Two arm sections of a demolition machine telescope: a 120 mm square tube slides in a 160 mm one with 12 mm walls and corners rounded to 16 mm. At the outer tube's mouth lie four plastic slide pads, one to a side, and this part reinforces the mouth and houses the pads' ends. A loaded pad presses outward with up to 65 kN. Each pad has a lip, 118 mm wide, that stands 12 mm out of the tube in line with its wall. Two 10 mm keeper plates close the mouth over the lips; they have eight 11 mm holes, at 45 and 93 mm from the tube's two centre lines. On one of the arm sections, two 10 mm ears with inner faces 92 mm apart are also welded on top. The tube's size may stray by 1%. Make 24 a year.

The mouth wants a stiff ring, and a ring cut from plate needs no bending or corner welds. This one is 25 mm S355, 212 mm square, laser-cut and welded round the tube. About half its thickness, 13 mm, grips the tube; the other 12 mm stands beyond the end and forms the pocket for the lips.

The opening is 162 mm, to pass the largest tube allowed. It is set 1 mm high, so that the tube rests on the lower edge for welding. The thinnest side is then 24 mm deep. If it took the whole 65 kN alone, spread over a span of 162 mm with fixed ends, it would see about 365 MPa, just past yield; but most of the pad lies behind the collar, where the tube takes the load.

Eight M10 threads go through the full thickness for the keepers. The corners are rounded to 40 mm, which leaves 132 mm of flat on top, enough for both ears.

CAD program (CadQuery, mm):

```python
"""Mouth collar. Rings an outer tube's mouth against the pads' load, and stands beyond it as the pocket for their lips."""

import cadquery as cq

OUTER_TUBE = 160
TUBE_CORNER = 16
TUBE_STRAY = 2  # room in the opening for the 1% by which EN 10210 lets a tube's size stray
COLLAR = 212
COLLAR_CORNER = 40
COLLAR_T = 25
KEEPER_SCREWS = [(45, 93), (93, 45), (93, -45), (45, -93)]


def tube_window(size):
    """Takes the largest tube; the tube lies on its lower edge for welding."""
    return (
        cq.Workplane("XY")
        .box(size + TUBE_STRAY, size + TUBE_STRAY, 2 * COLLAR_T)
        .edges("|Z")
        .fillet(TUBE_CORNER - TUBE_STRAY)
        .translate((0, TUBE_STRAY / 2, 0))
    )


result = (
    cq.Workplane("XY")
    .box(COLLAR, COLLAR, COLLAR_T)
    .edges("|Z")
    .fillet(COLLAR_CORNER)
    .cut(tube_window(OUTER_TUBE))
    .faces(">Z")
    .workplane(origin=(0, 0, 0))
    .pushPoints([(way * x, y) for x, y in KEEPER_SCREWS for way in (1, -1)])
    .hole(10)
)
```
